Each low-voltage coil needs a conductor from its innermost foil turn up to the customer's busbar. It carries 1,155 A continuously and 19 kA for 2 s.

Datum: the limb's axis (y = 0, rear positive) and the coil's underside (z = 0).

- Copper foil: inner face at y = 208, from z = 30 to 750. The limb's bands reach y = 191.4.
- High-voltage casting: top at z = 800, y = 290 to 330. Keep 34 of air above it.
- Earthed clamp: underside z = 870, rear edge y = 247.5. Keep 8 away.
- Standoff on the clamp: M10, end face y = 297.5, z = 993.8.
- A second M10 standoff mounts on this conductor's rear at z = 905.
- The coil's finish conductor, also live: crosses rearward beneath this one from y = 247.5, its top at z = 843. Keep clear of it.
- Heat-shrink sleeve, 1 thick: covers this conductor from z = 805 to 1,025, with windows for the standoffs.
- Customer's joint: DIN 43673 bar end 80, top at z = 1,115; four 13.5 holes on a 40 square, the upper pair 20 below the top.

Yearly need: 900.

Copper busbar suits this: it welds to the foil and bends cold. The next stock width over the 80 joint is 82.55, and at 7.94 thick it gives 653 mm², or 1.8 A/mm². Two seconds at 19 kA warm it by about 11 K. Round edges spare the insulation.

The bar lies against the foil over its full height, from z = 30, and leaves 8.7 to the limb's bands. Above the coil it turns rearward, runs across at z = 856 and turns up again, with 10 inside radii. That crossing passes 52 over the casting, 9 over the finish conductor and 10 under the clamp. The upper leg's front face then lies on the standoff at y = 297.5.

After bending I drill two 11 holes for the standoffs and the four 13.5 holes. The top 85 is milled to 80 wide, with a 3.2 radius where the cut runs out, and the bar is tinned once the foil is welded on.

CAD program (CadQuery, mm):

```python
"""Start bar."""

import cadquery as cq

INCH = 25.4
PLATE = INCH / 4
SIDES = (-1, 1)
CLEAR = {5: 5.5, 8: 9, 10: 11, 12: 13.5, 16: 18}
PACKETS = ((140, 170), (120, 270), (100, 352))  # strip width, stack over that step
STACK = PACKETS[-1][1]
BOARD_T = 8
FLANGE = 2.25 * INCH
CLAMP_H = 6.25 * INCH
CLAMP_T = 5 * INCH / 16
WEB_Y = STACK / 2 + BOARD_T + PLATE  # the back of each clamp
TIP_Y = WEB_Y + FLANGE
UPPER_UNDERSIDE = 1175
UPPER_TOP = UPPER_UNDERSIDE + CLAMP_H
TAB_HOLE = 27
COIL_Z = 305
MID = 390  # the windings' middle, above the coil's underside
LV_BORE = (101, 207, 28)  # sets the gap to the HV winding, for about 6.5% impedance
PACK_T = 4.5
DUCT = 13
FOIL_H = 720
WRAP_T = 1  # five turns of prepreg under the first turn of foil, and five over the last
PACK_AT = [WRAP_T + k * (PACK_T + DUCT) for k in range(3)]
FOIL_Z = MID - FOIL_H / 2
POST_Z = UPPER_TOP - CLAMP_T - TAB_HOLE
BAR_W = 3.25 * INCH  # the next stock busbar over 80
BAR_T, BAR_CORNER, BAR_R = 5 * INCH / 16, INCH / 16, 10  # it is drawn with round edges
BAR_END_W, BAR_HOLES, BAR_EDGE = 80, 40, 20  # bar end 80, DIN 43673
BAR_END_L, BAR_END_RUNOUT = 85, INCH / 8  # the line terminal is milled to its width; the cut runs out short of the sleeve
STANDOFF_H = 50
STANDOFF_Z = (POST_Z, 1210)
START_Y = TIP_Y + STANDOFF_H + BAR_T / 2
START_TOP = 1420
PAD_HOLE_Z = [START_TOP - BAR_EDGE - k * BAR_HOLES for k in (1, 0)]
START_JOG = 1161
START_FOOT_Y = LV_BORE[1] + PACK_AT[0] - BAR_T / 2
START_BAR = (START_FOOT_Y, START_Y, START_JOG, START_TOP, STANDOFF_Z, PAD_HOLE_Z)


def cranked_bar(y0, y1, z0, jog, z1):
    """A bar that rises at y0, crosses at height jog and rises on at y1. Heights are over the floor."""
    r = BAR_R + BAR_T / 2
    foot, cross, top = z0 - COIL_Z, jog - COIL_Z, z1 - COIL_Z
    path = (
        cq.Workplane("YZ")
        .moveTo(y0, foot)
        .lineTo(y0, cross - r)
        .tangentArcPoint((y0 + r, cross), relative=False)
        .lineTo(y1 - r, cross)
        .tangentArcPoint((y1, cross + r), relative=False)
        .lineTo(y1, top)
    )
    section = cq.Sketch().rect(BAR_W, BAR_T).vertices().fillet(BAR_CORNER)
    return cq.Workplane("XY", origin=(0, y0, foot)).placeSketch(section).sweep(path)


def lv_lead(y0, y1, jog, top, standoffs, rows):
    """A cranked bar with one hole for each standoff, and two in each row of the bolted end."""
    plane = cq.Workplane("XZ", origin=(0, y1, 0))
    standoff_holes = (
        plane.pushPoints([(0, z - COIL_Z) for z in standoffs])
        .circle(CLEAR[10] / 2)
        .extrude(BAR_T, both=True)
    )
    pad_holes = (
        plane.pushPoints([(s * BAR_HOLES / 2, z - COIL_Z) for z in rows for s in SIDES])
        .circle(CLEAR[12] / 2)
        .extrude(BAR_T, both=True)
    )
    return cranked_bar(y0, y1, COIL_Z + FOIL_Z, jog, top).cut(standoff_holes).cut(pad_holes)


end_cuts = (
    cq.Workplane("XZ", origin=(0, START_Y, 0))
    .pushPoints([(s * (BAR_END_W / 2 + BAR_END_RUNOUT), START_TOP - COIL_Z) for s in SIDES])
    .slot2D(2 * BAR_END_L + 2 * BAR_END_RUNOUT, 2 * BAR_END_RUNOUT, 90)
    .extrude(BAR_T, both=True)
)

result = lv_lead(*START_BAR).cut(end_cuts)
```
